- Carries a robot's head-tilt drive on the output of its nod drive.
- Datum: where the nod axis, which runs sideways, crosses the neck's upright axis.
- Nod drive: output face 20 mm to the left; 10 mm pilot, four M3 threads on a 24 mm circle.
- Tilt drive: its axis runs fore and aft, 55 mm up. Its back face, 46 across, lies 24 mm behind the neck's axis; 10 mm pilot, four M3 threads on a 36 mm circle.
- The link turns with the head, 60 degrees each way, inside a fixed soft sleeve of about 41 mm inside radius. It nods 25 degrees each way. The sleeve ends in a free rim, about 38 mm above the nod axis at the back, which yields to the link.
- The head weighs under 2 kg; either drive can give 8 N m at peak.
- Dry, indoors.
- Annual quantity: 50.

Two drive faces stand at right angles, one at the left and one behind. That is the shape of aluminium angle, so the link is sawn from 6061-T6 angle and milled leg by leg. Far less metal is cut away than from a block.

Both legs are 5 mm thick, enough to sink M3 heads. Sunk heads matter here because the corner sweeps past the sleeve. The corner lies 25 mm to the side and 29 back, a radius of 38 mm, and so clears the sleeve by about 3 mm while the head is level.

Nodded back by 25 degrees, the link does touch. The corner's top, 43 mm above the nod axis, then lies 29 cos 25° + 43 sin 25° = 44 mm back, a radius of 51 mm. The link pushes the sleeve's soft rim out by about 10 mm, and rubs along it as the head turns. Square edges would wear the sleeve, so the rear leg's back is rounded to 1 mm all round, the corner included.

The side leg has a 17 mm radius round the nod axis and rises to the corner. The rear leg ends in a 23 mm radius that matches the tilt drive.

The narrowest place is a neck of 27 by 5 mm in the side leg, which the tilt drive twists. At 8 N m the shear is about 8,000 / (0.3 × 27 × 5²) = 40 MPa, so ordinary 6061 is enough.

The model, in FreeCAD:

```python
"""Neck link. Heights count from the floor, so the brief's datum is at (0, 0, 1185); x points to the left and y to the back."""

import math
import FreeCAD as App
import Part
from FreeCAD import Vector

NOD_Z = 1185
LEAN_Z = 1240
LEAN_FACE_Y = -16
CLEAR = {3: 3.4}
SUNK_HEAD = 2.24  # ISO 10642, in diameters
ACTUATOR_L = 40
ACTUATOR_PILOT = 10
ACTUATORS = {46: dict(screw=3, pcd=24, start=0, back=36)}
BRACKET_T = 5
X, Y, Z = Vector(1, 0, 0), Vector(0, 1, 0), Vector(0, 0, 1)


def bolt_circle(centre, axis, pcd, count=4, start=45):
    return [centre + App.Rotation(axis, start + 360 * k / count).multVec(Z * (pcd / 2)) for k in range(count)]


def outline(*corners):
    """A face inside a taut band that runs anticlockwise round circles (u, v, radius); a negative radius is an inside corner, none a sharp one."""
    circles = [(Vector(c[0], c[1], 0), c[2] if len(c) > 2 else 0) for c in corners]
    runs = []
    for (a, ra), (b, rb) in zip(circles, circles[1:] + circles[:1]):
        angle = math.atan2((b - a).y, (b - a).x) - math.acos((ra - rb) / (b - a).Length)
        out = Vector(math.cos(angle), math.sin(angle), 0)
        runs.append((a + out * ra, b + out * rb, angle))
    edges = []
    for (centre, r), before, after in zip(circles, runs[-1:] + runs, runs):
        if (before[1] - after[0]).Length > 1e-6:
            way = math.copysign(1, r)
            middle = before[2] + way * (way * (after[2] - before[2]) % math.tau) / 2
            edges.append(Part.Arc(before[1], centre + Vector(math.cos(middle), math.sin(middle), 0) * r, after[0]).toShape())
        edges.append(Part.LineSegment(after[0], after[1]).toShape())
    return Part.Face(Part.Wire(edges))


def prism(axis, low, high, face):
    """The face, drawn in (y, z) or (x, z), extruded along the axis."""
    turn, way = {"x": (App.Rotation(Y, Z, X, "ZXY"), X), "y": (App.Rotation(X, Z, Y * -1, "ZXY"), Y)}[axis]
    face.Placement = App.Placement(way * low, turn)
    return face.extrude(way * (high - low))


def drilled(places, axis, d, depth):
    return [Part.makeCylinder(d / 2, depth, p - axis * depth, axis) for p in places]


def countersunk(places, axis, m, depth):
    r = math.ceil(SUNK_HEAD * m * 10) / 20
    heads = [Part.makeCone(m / 2, r, r - m / 2, p - axis * (r - m / 2), axis) for p in places]
    return drilled(places, axis, CLEAR[m], depth) + heads


def output_seat(centre, axis, size, t=BRACKET_T):
    actuator = ACTUATORS[size]
    screws = bolt_circle(centre, axis, actuator["pcd"], start=actuator["start"])
    return drilled([centre], axis, ACTUATOR_PILOT, t) + countersunk(screws, axis, actuator["screw"], t)


def back_seat(centre, axis, size, t=BRACKET_T):
    screws = bolt_circle(centre, axis, ACTUATORS[size]["back"])
    return drilled([centre], axis, ACTUATOR_PILOT, t) + countersunk(screws, axis, 3, t)


x, y = ACTUATOR_L / 2 + BRACKET_T, LEAN_FACE_Y + ACTUATOR_L + BRACKET_T
low, high = NOD_Z + 2, NOD_Z + 34

part = prism("x", x - BRACKET_T, x, outline((0, NOD_Z, 17), (y - BRACKET_T, low - 6, -6), (y, low), (y, high + 6), (y - BRACKET_T, high + 6), (y - BRACKET_T - 6, high + 5, -6)))
part = part.fuse(prism("y", y - BRACKET_T, y, outline((x, low), (x, LEAN_Z - 12), (0, LEAN_Z, 23), (x - 12, low + 8, 8)))).removeSplitter()
part = part.makeFillet(1, [e for e in part.Edges if abs(e.CenterOfMass.y - y) < 1e-3])  # the soft sleeve rubs here
for tool in output_seat(Vector(x, 0, NOD_Z), X, 46) + back_seat(Vector(0, y, LEAN_Z), Y, 46):
    part = part.cut(tool)

result = part.removeSplitter()
Part.show(result)
```
